A surface grinder's floor-standing cabinet needs its rear closed over the full width, by a part that also keeps the cabinet from racking sideways. With x to the right from the cabinet's middle and z up from the floor, the part lies against the front of two flanges on the 3 mm steel sides; these reach from x = ±508 in to ±478, and their bends have an inside radius of 3 mm that starts at the sides' inner faces, x = ±505. The cabinet runs from z = 15 to 780, floors, top plate and inner walls butt against the part's front, M16 cable glands pass through at (280, 480) and (246, 50), the table's stop at the end of its stroke pushes sideways with an estimated 2.5 kN, and 60 cabinets are built a year.

The part has to close the rear, brace the cabinet and let two cables through. One flat sheet does all three, because the flanges it needs are already on the sides. It is laser cut from 3 mm S235, which welds well to sides of the same thickness, and is painted with the finished cabinet.

- **Width 1004 mm:** each edge stops 3 mm short of the side's inner face. A wider sheet would ride up on the inside radius of the bend. It still laps each flange by 24 mm for the weld.
- **Height 765 mm:** from z = 15 to 780, so the top plate and both floors meet it.
- **Stiffness:** if it took the whole sideways push alone, the shear would be 2500 N / (1004 x 3 mm) = 0.8 N/mm². It needs no ribs.
- **Holes:** two of 16.5 mm pass the M16 glands.

The outline's edges are broken by 0.3 mm, as hands meet them.

CAD program (build123d, mm):

```python
"""Back panel."""

import math
from build123d import *

ADD = Mode.ADD
CUT = Mode.SUBTRACT
RIGHT = (1, 0, 0)
BACK = (0, 1, 0)
UP = (0, 0, 1)
STANDING = (Align.CENTER, Align.CENTER, Align.MIN)
EDGE_BREAK = 0.3


def seat(point, way):
    """A place whose z points along way: a screw's head lies on that side, its hole on the other."""
    return Plane(point, x_dir=BACK if way[0] else RIGHT, z_dir=way).location


def corners_of(us, vs, r=0):
    return [(us[0], vs[0], r), (us[1], vs[0], r), (us[1], vs[1], r), (us[0], vs[1], r)]


def both(half, middle=0):
    return (middle - half, middle + half)


SHEET = 3
CABINET_HALF, CABINET_BACK, CABINET_FOOT, CABINET_TOP = 508, 632, 15, 780
INSIDE_HALF = CABINET_HALF - SHEET
BACK_Y = CABINET_BACK - 2 * SHEET
BACK_GLANDS = [seat((x, BACK_Y + SHEET, z), BACK) for x, z in ((280, 480), (246, 50))]  # spindle motor and supply
GLAND_HOLE = 16.5


def across(axis, at):
    """The sketch plane across an axis. Its two coordinates are, across x: y, z; across y: x, z; across z: x, y."""
    return {"x": Plane.YZ.offset(at), "y": Plane.XZ.offset(-at), "z": Plane.XY.offset(at)}[axis]


def outline(plane, corners):
    """A closed outline through corners (u, v) or (u, v, radius)."""
    with BuildSketch(plane) as sketch:
        Polygon(*[c[:2] for c in corners], align=None)
        for u, v, radius in (c for c in corners if len(c) == 3 and c[2]):
            fillet(sketch.vertices().sort_by_distance((u, v, 0))[0], radius)
    return sketch.sketch


def prism(axis, corners, span, mode=ADD, draft=0):
    """From the first of span to the second, narrowing on the way by the draft."""
    way = Vector({"x": RIGHT, "y": BACK, "z": UP}[axis]) * math.copysign(1, span[1] - span[0])
    face = outline(across(axis, span[0]), corners).face()
    extrude(face if face.normal_at().dot(way) > 0 else -face, abs(span[1] - span[0]), taper=draft, mode=mode)


def block(xs, ys, zs, mode=ADD, r=0, axis="z", draft=0):
    """A block between limits, with its edges along axis rounded to r."""
    us, vs, span = {"x": (ys, zs, xs), "y": (xs, zs, ys), "z": (xs, ys, zs)}[axis]
    prism(axis, corners_of(sorted(us), sorted(vs), r), span, mode, draft)


def rounds(d, zs, places=(Location(),), mode=ADD):
    """A cylinder along the z of each place."""
    with Locations(*[p * Pos(0, 0, min(zs)) for p in places]):
        Cylinder(d / 2, abs(zs[1] - zs[0]), align=STANDING, mode=mode)


def bore(d, zs, places=(Location(),)):
    rounds(d, zs, places, CUT)


def holes(places, d, depth):
    """Holes that start at screws' seats."""
    bore(d, (-depth, 0), places)


def back_panel_blank():
    with BuildPart() as panel:
        block(both(INSIDE_HALF - SHEET), (BACK_Y, BACK_Y + SHEET), (CABINET_FOOT, CABINET_TOP))
        holes(BACK_GLANDS, GLAND_HOLE, SHEET)
    return panel.part


blank = back_panel_blank()
thick = SHEET

with BuildPart() as sheet:
    add(blank)
    corners = sheet.edges().filter_by(lambda edge: abs(edge.length - thick) < 0.001)
    cuts = sheet.faces().filter_by(lambda face: any(edge in corners for edge in face.edges()))
    chamfer([edge for edge in cuts.edges() if edge not in corners and not edge.is_closed], EDGE_BREAK)

result = sheet.part
```
